Please design the screw that sets a power clamp's opening angle. It stands on the piston rod and turns with it. Datum: the rod's top face, z up.

- Rod: 15.94 mm diameter, tapped M10 x 1.5, 16 mm deep. The joint must never turn by itself.
- Detent: a plastic frame 2.8 mm thick lies on the rod's face and must be kept there. Its two spring leaves, 11.9 mm apart, must click every sixth of a turn.
- Fork above: M10 x 1 thread, 10 mm long, with an 11.5 mm bore beyond. Its foot must stop at z = 5.5, and can rise 65.9 mm from there. At that upper end, the head of an M5 countersunk screw in the spindle's tip, 11.2 mm across, must meet the end of the fork's thread.

The axial load is 1,870 N, push or pull, for 3 million cycles. The volume is 4,000 a year.

Nearly everything here is round about one axis, so the spindle is turned from C45 bar, with two hexagons milled on.

The lower hexagon is 12 mm across flats and 3 mm high. The leaves click on its six flats, and the frame has 0.2 mm of height to spare. The upper one, 16 mm across and 2.5 mm high, does three jobs: it keeps the frame down, stops the fork's foot at 5.5 mm, and takes the spanner that draws the 14 mm stub tight in the rod.

The M10 x 1 part is 74.9 mm long. At the upper stop its tip stands 9 mm inside the fork, and the screw's cone meets the thread's end 1 mm higher. About 8 mm of thread carries at either end of the range.

Fatigue decides the strength, and it suffices. Where the tip is drilled for the M5 screw, 1,870 N on 40 mm² is 47 MPa, push or pull. The thread's notch makes that about three times as much, 140 MPa, and C45 bears some 200 MPa either way for 3 million cycles: a margin of about 1.4.

CAD program (FreeCAD, mm):

```python
"""Spindle. Origin on the rod's top face. A spanner on the collar draws its stub tight in the rod, with thread locker, so that the two turn as one."""

import math
import FreeCAD as App
import Part
from FreeCAD import Vector


class Bore:
    def __init__(self, d, depth, drill, deep, mouth, pitch=None):
        self.d, self.depth, self.drill = d, depth, drill
        self.deep, self.mouth, self.pitch = deep, mouth, pitch


POINT = 140
ROD_THREAD = Bore(10, 16, 8.5, 19, 0.5, 1.5)
TIP_THREAD = Bore(5, 10, 4.2, 11.5, 1.5, 0.8)
SHAFT_X = -34
CRANK, LINK = 28, 34
LEAST_ANGLE, MOST_ANGLE = 5, 135  # the range of the adjustment
SET_ANGLE = 105


def fork_height(angle):
    """Height of the fork pin over the shaft when the arm is open by this angle."""
    a = math.radians(angle)
    return CRANK * math.cos(a) - math.sqrt(LINK**2 - (SHAFT_X + CRANK * math.sin(a)) ** 2)


WIDEST, NARROWEST = (fork_height(a) - fork_height(SET_ANGLE) for a in (MOST_ANGLE, LEAST_ANGLE))  # the fork's travel on the spindle
STUB_L, DETENT_AF, DETENT_H, COLLAR_AF, COLLAR_H = 14, 12, 3, 16, 2.5
SPINDLE_D = 10
FORK_THREAD_L = 10
TIP_MOUTH = TIP_THREAD.d + 2 * TIP_THREAD.mouth
SPINDLE_L = round(NARROWEST - WIDEST + FORK_THREAD_L - (SPINDLE_D - TIP_MOUTH) / 2, 2)  # at the least angle the stop screw's head meets the fork's thread
SPINDLE_TOP = DETENT_H + COLLAR_H + SPINDLE_L


def hexagon(across):
    r = across / math.sqrt(3)
    corners = [Vector(r * math.cos(math.radians(a)), r * math.sin(math.radians(a)), 0) for a in range(0, 360, 60)]
    return Part.Face(Part.makePolygon(corners + corners[:1]))


def turned(profile):
    """A body of revolution about z from its (radius, z) corners."""
    corners = [Vector(0, r, z) for r, z in profile]
    face = Part.Face(Part.makePolygon(corners + corners[:1]))
    return face.revolve(Vector(0, 0, 0), Vector(0, 0, 1), 360)


def point_height(d):
    return d / 2 / math.tan(math.radians(POINT / 2))


def blind(b):
    """The room of a tapped or reamed blind hole, from z = 0 down."""
    r = b.d / 2
    return turned([(0, 0), (r + b.mouth, 0), (r, -b.mouth), (r, -b.depth), (b.drill / 2, -b.depth), (b.drill / 2, -b.deep), (0, -b.deep - point_height(b.drill))])


def spindle_profile():
    stub, r, collar, top = ROD_THREAD.d / 2, SPINDLE_D / 2, COLLAR_AF / math.sqrt(3) - 0.2, DETENT_H + COLLAR_H
    return [(0, -STUB_L), (stub - 1, -STUB_L), (stub, 1 - STUB_L), (stub, -3), (stub - 1.1, -3), (stub - 1.1, 0), (collar, 0), (collar, top),
            (r - 0.7, top), (r - 0.7, top + 2), (r, top + 2), (r, SPINDLE_TOP - 0.7), (r - 0.7, SPINDLE_TOP), (0, SPINDLE_TOP)]


spindle = turned(spindle_profile())
for across, height in ((DETENT_AF, DETENT_H), (COLLAR_AF, DETENT_H + COLLAR_H)):
    ring = Part.makeCylinder(COLLAR_AF, height).cut(hexagon(across).extrude(Vector(0, 0, height)))
    spindle = spindle.cut(ring)
spindle = spindle.cut(blind(TIP_THREAD).translated(Vector(0, 0, SPINDLE_TOP)))

result = spindle
Part.show(result)
```
